A folding chair leg hangs from a pivot on two ball bearings. Its hinge block is split through the leg tube; this is the outer half.

Datum: pivot axis, Z outward from the split plane, leg toward −Y.

- Tube: 25 mm outside, 1.5 mm wall, axis in the split plane, upper end at Y −30
- Outer bearing: 24 mm outside, from Z 9 to 15
- Pin head: 22 mm across, from Z 15 to 20, turning free of the block
- Sleeve between the bearings: 15.5 mm across
- Inner half: M3 threads at (0, 19), (±18, −7), (±19, −74), and a round recess, 26 mm across and 2.3 mm deep, about the pivot
- The tube pushes up with 320 N when the chair is occupied
- The tube must neither turn nor slip as the leg folds
- Quantity: four a year, right and left alike

Half a tube socket, a bearing seat and a spigot in one small block are simple to print in PA12 powder. Only the bearing seat needs more accuracy, so it is bored to 23.93 mm after printing, for a press fit.

The block is 20 mm thick, which brings its outer face level with the pin head. A spigot of 25.6 mm enters the inner half's recess and brings the two bearing seats in line to within 0.2 mm.

The socket ends in a solid shoulder at Y −30. The tube bears there with 320/111 = 2.9 MPa, so the push does not rely on clamping. Along the socket the face is relieved by 0.6 mm; the screws close this gap and grip the tube. A window of 18 by 14 mm opens onto the tube.

The model, in CadQuery:

```python
"""Hinge outer half."""

import cadquery as cq

TUBE = 25
W_HINGE = 259
W_LEG = 283
CLEAR = {3: 3.4, 3.5: 3.9, 4: 4.5, 5: 5.5, 10: 10.5}
COUNTERBORE = {3: 6.2, 3.5: 7.2, 4: 8}
BEARING_D = 24
SHOULDER_D = 20
SEAT_D = 23.93
W_CHAIR_RACES = (W_HINGE, 292)
HINGE_R = 25
HINGE_END = -82
HINGE_OUTER = 20
TUBE_START = -30
HINGE_SCREWS = [(0, 19), (-18, -7), (18, -7), (-19, -74), (19, -74)]
CLAMP_GAP = 0.6


def hinge_outline():
    return (
        cq.Workplane("XY")
        .moveTo(-HINGE_R, 0)
        .lineTo(-HINGE_R, HINGE_END + 5)
        .tangentArcPoint((5, -5))
        .lineTo(HINGE_R - 5, HINGE_END)
        .tangentArcPoint((5, 5))
        .lineTo(HINGE_R, 0)
        .tangentArcPoint((-2 * HINGE_R, 0))
        .close()
    )


def make_hinge_outer_half():
    body = hinge_outline().extrude(HINGE_OUTER).faces(">Z").edges().fillet(2)

    clamp_gap = cq.Workplane("XY").box(
        2 * HINGE_R, TUBE_START - HINGE_END, CLAMP_GAP, centered=(True, False, False)
    ).translate((0, HINGE_END, 0))
    boss = cq.Workplane("XY").circle((BEARING_D + 1.6) / 2).extrude(-2)
    tube = (
        cq.Workplane("XZ", origin=(0, TUBE_START, 0))
        .circle(TUBE / 2)
        .extrude(TUBE_START - HINGE_END)
    )
    window = (
        cq.Workplane("XY", origin=(0, -60, 0))
        .rect(18, 14)
        .extrude(HINGE_OUTER)
        .edges("|Z")
        .fillet(1)
    )
    body = body.cut(clamp_gap).union(boss).cut(tube).cut(window)

    seat_depth = HINGE_OUTER - (W_CHAIR_RACES[1] - W_LEG)
    return (
        body.copyWorkplane(cq.Workplane("XY", origin=(0, 0, HINGE_OUTER)))
        .pushPoints([(0, 0)])
        .cboreHole(SHOULDER_D, SEAT_D, seat_depth)
        .pushPoints(HINGE_SCREWS)
        .cboreHole(CLEAR[3], COUNTERBORE[3], HINGE_OUTER - 14)
    )


result = make_hinge_outer_half()
```
